This part hangs from a robot's turret and ends its turning by hitting a stop on the base. In a crash it is the piece that is meant to be spoiled. We need 300 a year, plus spares.

Datum: the centre of a flat pad on the turret's rim, facing outward, 195 mm from the turning axis.

- The pad has four M12 threads at 60 × 26 mm, and takes two 12 mm dowels 100 mm apart on its level centreline.
- The stop is a vertical pin, 26 mm across, centred 207 mm from the axis, from 125 to 151 mm below the datum. At either end of travel it stands 42 mm past the centreline. A plate lies under it, at 151 mm.
- Bought buffers, 25 mm across and 12 mm thick with M6 studs 10 mm long, meet the pin.
- Travel ends about 0.6° past the half turn.
- It must spring back from 24 kN, and bend before 50 kN, to spare the stop.

The part is a cantilever that must be strong enough at 24 kN and weak enough at 50, so its neck is the design. The buffers meet the pin 136.5 mm below the datum, about 100 mm below the neck. In 25 mm plate, a neck 42 mm wide, its fillets left out, sees 24 kN × 100.5 mm / 7,350 mm³ = 328 MPa. At this thickness S355 yields at 345 MPa or more, so the finger springs back. It bends at the foot of the fillets, 86 mm above the buffers' middle, where it is 40 mm wide. At the least the whole section yields there at 345 × 25 × 40² / 4 = 3.45 kN m, which is 40 kN at the buffers.

Plate often yields at 400 MPa, though, and that sets the width. A neck of 46 mm would then hold to 400 × 25 × 46² / 4 = 5.3 kN m, or 53 kN even with its fillets left out. It would miss the 50 kN limit by 3 kN or more, and the stop would not be spared. With the 42 mm neck the finger bends at 47 kN in such plate. In plate that yields at 420 MPa it bends at 420 × 25 × 40² / 4 = 4.2 kN m, or 49 kN. So one outline serves, and the plate is bought with its certificate: any that yields above 420 MPa isn't used for fingers.

Below the neck the finger tapers to 30 mm. With a buffer on each side that makes 54 mm, which leaves about 2 mm of overrun at the pin. The tip ends 2 mm above the plate.

Laser cutting gives this outline in one pass, so a spare is quick to make. The head is 124 × 56 mm. Its dowel holes are reamed together with the turret once the screws are tight, so the dowels share the load from the start.

The part in FreeCAD (millimetres):

```python
"""Stop finger. Its buffers meet the stop's pin at both ends of the turret's travel. It springs back from the drive's peak torque (24 kN, 328 MPa).
In a crash at full speed its taper bends at 40 kN if the plate yields at 345 MPa and at 49 kN if at 420, under what the stop and the turret's reducer bear, takes the 2.9 kJ of the arm, its load and the rotor in 73 mm at most, and is replaced.."""

import FreeCAD as App
import Part
from FreeCAD import Vector

SCREW_CLEAR = 13.5  # M12, ISO 273
STOP_DOWEL_D = 12
FINGER_T = 25
FINGER_HEAD = (124, 56)
FINGER_TIP = 30
FINGER_NECK = 42  # for plate that yields at 345 to 420 MPa by its certificate; stronger plate would not spare the stop
FINGER_SCREWS = (60, 26)
FINGER_DOWELS = [(-50, 0), (50, 0)]
FINGER_Z = (151, 264, 300)
BUFFER_D = 25
BUFFER_THREAD = 6


def corners(width, height):
    return [(u * width / 2, v * height / 2) for u in (-1, 1) for v in (-1, 1)]


def outline(points):
    """A face through corners (u, v) or (u, v, radius)."""
    vectors = [Vector(p[0], p[1], 0) for p in points]
    return Part.Face(Part.makePolygon(vectors + vectors[:1]))


def round_corners(solid, points, radius):
    """Fillets the upright edges at the corners that have that radius."""
    spots = [Vector(p[0], p[1], FINGER_T / 2) for p in points if p[2:] == (radius,)]
    edges = [e for e in solid.Edges if any(e.CenterOfMass.distanceToPoint(s) < 0.001 for s in spots)]
    return solid.makeFillet(radius, edges)


(width, height), (tip, neck, screws) = FINGER_HEAD, FINGER_Z
half = [(FINGER_TIP / 2, tip - screws), (FINGER_TIP / 2, tip + BUFFER_D + 1 - screws), (FINGER_NECK / 2, neck - screws, 20), (width / 2, -height / 2, 6), (width / 2, height / 2, 6)]
points = half + [(-u, v, *r) for u, v, *r in half[::-1]]

finger = outline(points).extrude(Vector(0, 0, FINGER_T))
for radius in (20, 6):
    finger = round_corners(finger, points, radius)

holes = [Part.makeCylinder(SCREW_CLEAR / 2, FINGER_T + 2, Vector(x, y, -1)) for x, y in corners(*FINGER_SCREWS)]
holes += [Part.makeCylinder(STOP_DOWEL_D / 2, FINGER_T + 2, Vector(x, y, -1)) for x, y in FINGER_DOWELS]  # the reamer goes on into the turret once the screws are tight
holes.append(Part.makeCylinder(BUFFER_THREAD / 2, FINGER_TIP + 2, Vector(-FINGER_TIP / 2 - 1, tip + BUFFER_D / 2 - screws, FINGER_T / 2), Vector(1, 0, 0)))  # buffers

result = finger.cut(holes)
Part.show(result)
```
